The throttle servo sits in the engine bay and needs a mount on the firewall. Sixty a year.

The servo's case is 40.4 x 20 x 36.7. Its ears span 54.5 and have four holes on 49.5 x 10, centred on the case; the output axis is 10.1 from that centre along the case. Its long side lies parallel to the wall, and the output axis stands 32 from it. Two M4 bolts pass through the wall, 50 apart and centred on the case, 17 below the underside of the ears.

The arm is 28 long, and its rod pulls 19.6 above the ears' underside. The arm swings 37.5 degrees to each side of square to the rod, and at the ends its lever is down to 22.2. A stalled servo gives 4.9 N·m, so the throttle rod can pull away from the wall with 221 N. The engine shakes the whole bay and warms it. The servo has to come out with the bracket left in place.

An angle of bent sheet does this with one bend and no welding. I choose 5052-H32, 3 mm thick: it bends to a 3 mm inside radius without cracking, and it is thick enough to tap for M3. The servo's four screws then need no nuts behind, and the servo lifts out by itself.

The shelf is 76 long and 50 deep, with a window of 40.9 x 20.5 for the case. The flange is 26 high and takes the two M4 bolts in 4.5 holes.

The weakest place is beside the window, where two strips carry the servo. Less the screw holes, 29 mm of width remains. The rod's 221 N acts about 21 above the middle of the sheet there, so 4.7 N·m on 44 mm³ gives 107 MPa. At the flange's bolt line it is 80. The alloy yields near 190, which leaves room for vibration.

The blank is cut by laser, then bent and tapped.

The model, in build123d:

```python
"""Servo bracket."""

from collections import namedtuple
from build123d import *

CLEAR = {3: 3.4, 4: 4.5, 5: 5.5, 6: 6.6, 8: 9}  # ISO 273 medium
Servo = namedtuple("Servo", "name case mid ears holes back long")
SMALL = Servo("Servo", (40.4, 20, 36.7), -10.1, 54.5, (49.5, 10), 32, 76)  # standard 40 x 20
BRACKET_T, BRACKET_LIP, BRACKET_DROP = 3, 8, 26


def rod(d, start, end):
    along = Vector(end) - Vector(start)
    return Solid.make_cylinder(d / 2, along.length, Plane(Vector(start), z_dir=along))


def grid(size, centre=(0, 0)):
    return [(centre[0] + a * size[0] / 2, centre[1] + b * size[1] / 2) for a in (-1, 1) for b in (-1, 1)]


def patch(x0, x1, y0, y1, radius=0, mode=Mode.ADD):
    with Locations(((x0 + x1) / 2, (y0 + y1) / 2)):
        if radius:
            RectangleRounded(abs(x1 - x0), abs(y1 - y0), radius, mode=mode)
        else:
            Rectangle(abs(x1 - x0), abs(y1 - y0), mode=mode)


def drill(d, start, end):
    add(rod(d, start, end), mode=Mode.SUBTRACT)


def bracket_screws(kind):
    return [(kind.mid + x, -17) for x in (-25, 25)]


def bracket_window(kind):
    return kind.case[0] + 0.5, kind.case[1] + 0.5


kind = SMALL

t = BRACKET_T
with BuildPart() as bracket:
    with BuildSketch(Plane.YZ.offset(kind.mid - kind.long / 2)) as section:
        patch(-kind.case[1] / 2 - BRACKET_LIP, kind.back, -t, 0)
        patch(kind.back - t, kind.back, -BRACKET_DROP, 0)
        fillet(section.vertices().sort_by_distance((kind.back - t, -t))[0], t)
        fillet(section.vertices().sort_by_distance((kind.back, 0))[0], 2 * t)
    extrude(amount=kind.long)
    with BuildSketch():
        with Locations((kind.mid, 0)):
            Rectangle(*bracket_window(kind))
        with Locations(*grid(kind.holes, (kind.mid, 0))):
            Circle(1.5)  # M3
    extrude(amount=-t, mode=Mode.SUBTRACT)
    for x, z in bracket_screws(kind):
        drill(CLEAR[4], (x, kind.back, z), (x, 0, z))

result = bracket.part
```
